The hood over the batteries and electronics of a small lifter has a centre panel and two sides. Please do the left side.

The datum is the chassis' rear corner bend: x forward, y from the centre line, z from the deck's top. The deck's edge is at y 250, and from x 0 the chassis turns inward to the tail at 49 degrees to its length.

The centre panel's left edge, on its inside, runs from x 195 to 60 at y 124, z 271.5, then down to x -74.5, y 162, z 194, then straight down to z 26. Your piece meets it all along. At the tail it also stops at z 26, to let air in. In front it ends at x 195, round a flat closing panel. A fixing lug 110 mm high, centred at z 75, needs an upright wall there.

The hood slides on from behind along the deck. It takes knocks and leaning hands. 200 a year.

I make the whole side from one 1.5 mm 5052 sheet, cut by laser and bent four times. Separate facets would mean long visible welds; this way only the joint to the centre panel, one corner seam and the lug are welded before powder coating.

The upright wall stands with its outside at y 250, in line with the chassis, and rises to z 141, enough for the lug. From there one facet slopes in to the centre panel's crease at z 194, and a steeper one goes on to its top edge. The folds stiffen thin sheet against a leaning hand.

At the back the wall turns the corner at 49 degrees, like the chassis. The lower edge of that facet climbs from the deck to z 26 at the tail.

A 20 mm flange turns in at the foot and slides on the deck. It starts at x 25, clear of the corner bend. Where corner and slope meet, 0.6 mm is left open for the weld.

The model, in OpenSCAD:

```openscad
// Left hood side. Here z runs up from the floor, which is 105 mm below the deck's top.

$fn = 96;
eps = 0.01;

SKIN_T = 1.5; // all thin aluminium sheet, bent at a radius of one thickness
HALF_WIDTH = 250;
TAIL = -76;
RAIL_TOP = 105;
CORNER_ANGLE = 49; // of the cut-off rear corners

// A point of the left rear corner, measured from the side rail's bend and in from its outside.
function corner(along, inset = 0) =
    let (c = cos(CORNER_ANGLE), s = sin(CORNER_ANGLE))
    [-along * c + inset * s, HALF_WIDTH - along * s - inset * c];

// Where the left rear corner, moved in by inset, crosses x.
function corner_at(x, inset = 0) =
    corner((corner(0, inset)[0] - x) / cos(CORNER_ANGLE), inset);

CORNER_TURN = tan(CORNER_ANGLE / 2); // the bend's corner moves ahead by this much for each mm of inset
HOOD_FRONT = 195;
HOOD_TOP = 378;
HOOD_FLANGE = 20;
HOOD_PEAK = [60, 124, HOOD_TOP - SKIN_T];
crease_xy = corner_at(TAIL + SKIN_T, SKIN_T);
HOOD_CREASE = [crease_xy[0], crease_xy[1], 299];
HOOD_HEEL = [crease_xy[0], crease_xy[1], 131];
HOOD_SHOULDER = [SKIN_T * CORNER_TURN, HALF_WIDTH - SKIN_T, 246];
HOOD_FOOT = [HOOD_SHOULDER[0], HOOD_SHOULDER[1], RAIL_TOP + SKIN_T];

seam = 0.6; // left open for the weld where the corner meets the shoulder
flange_x = 25;

// Length of the sheet from a to b, seen along x, and its lean inward from upright.
function rise(a, b) = norm([b[1] - a[1], b[2] - a[2]]);
function lean(a, b) = atan2(a[1] - b[1], b[2] - a[2]);

// Distance from a fold's sharp corner to the start of its bend; inward turns are positive.
function setback(turn) = (turn > 0 ? 1 : 2) * SKIN_T * tan(abs(turn) / 2);
function trim(turn) = turn == 0 ? 0 : setback(turn) - eps;

side_lean = 0;
slope_lean = lean(HOOD_SHOULDER, HOOD_CREASE);
top_lean = lean(HOOD_CREASE, HOOD_PEAK);
shoulder_turn = slope_lean - side_lean;
crease_turn = top_lean - slope_lean;

side_x = HOOD_SHOULDER[0] + setback(CORNER_ANGLE);
crease_x = HOOD_CREASE[0] + (HOOD_PEAK[0] - HOOD_CREASE[0])
    * setback(crease_turn) / rise(HOOD_CREASE, HOOD_PEAK);

module sheet(outline) {
    translate([0, 0, -SKIN_T])
        linear_extrude(SKIN_T)
            polygon(outline);
}

// Flat sheet from its rear edge a-b to the hood's front, trimmed for the bends at a and b.
module flat(a, b, turn_a = 0, turn_b = 0) {
    length = rise(a, b);
    low = trim(turn_a);
    high = length - trim(turn_b);
    slant = (b[0] - a[0]) / length;
    translate([0, a[1], a[2]])
        rotate([90 + lean(a, b), 0, 0])
            sheet([[a[0] + slant * low, low], [HOOD_FRONT, low],
                   [HOOD_FRONT, high], [a[0] + slant * high, high]]);
}

// Bend along z, with the sharp corner at the origin and the first sheet on +x.
module bend(turn, length) {
    translate([setback(turn), turn > 0 ? -SKIN_T : 2 * SKIN_T, 0])
        rotate(turn > 0 ? 90 : turn - 90)
            rotate_extrude(angle = abs(turn))
                translate([SKIN_T, 0])
                    square([SKIN_T, length]);
}

// Bend along x, from x to the hood's front.
module long_bend(x, point, tilt, turn) {
    translate([x, point[1], point[2]])
        rotate([tilt, 0, 0])
            rotate([0, 90, 0])
                bend(turn, HOOD_FRONT - x);
}

module rear_corner() {
    width = norm([HOOD_CREASE[0] - HOOD_SHOULDER[0], HOOD_CREASE[1] - HOOD_SHOULDER[1]]);
    start = trim(CORNER_ANGLE);
    part = start / width;
    translate([HOOD_SHOULDER[0], HOOD_SHOULDER[1], 0])
        rotate([90, 0, CORNER_ANGLE])
            sheet([[-start, HOOD_FOOT[2] + (HOOD_HEEL[2] - HOOD_FOOT[2]) * part],
                   [-start, HOOD_SHOULDER[2] - seam + (HOOD_CREASE[2] - HOOD_SHOULDER[2]) * part],
                   [-width, HOOD_CREASE[2] - seam],
                   [-width, HOOD_HEEL[2]]]);

    bottom = HOOD_FOOT[2] + setback(90);
    translate([HOOD_SHOULDER[0], HOOD_SHOULDER[1], bottom])
        bend(CORNER_ANGLE, HOOD_SHOULDER[2] - setback(shoulder_turn) - bottom);
}

module left_hood_side() {
    // bottom flange
    flat([flange_x, HOOD_FOOT[1] - HOOD_FLANGE, HOOD_FOOT[2]],
         [flange_x, HOOD_FOOT[1], HOOD_FOOT[2]], 0, 90);
    long_bend(flange_x, HOOD_FOOT, -90, 90);

    // upright side
    flat([side_x - eps, HOOD_FOOT[1], HOOD_FOOT[2]],
         [side_x - eps, HOOD_SHOULDER[1], HOOD_SHOULDER[2]], 90, shoulder_turn);
    rear_corner();

    // slope above the shoulder
    long_bend(side_x, HOOD_SHOULDER, side_lean, shoulder_turn);
    flat(HOOD_SHOULDER, HOOD_CREASE, shoulder_turn, crease_turn);

    // steeper sheet up to the peak
    long_bend(crease_x, HOOD_CREASE, slope_lean, crease_turn);
    flat(HOOD_CREASE, HOOD_PEAK, crease_turn, 0);
}

left_hood_side();
```
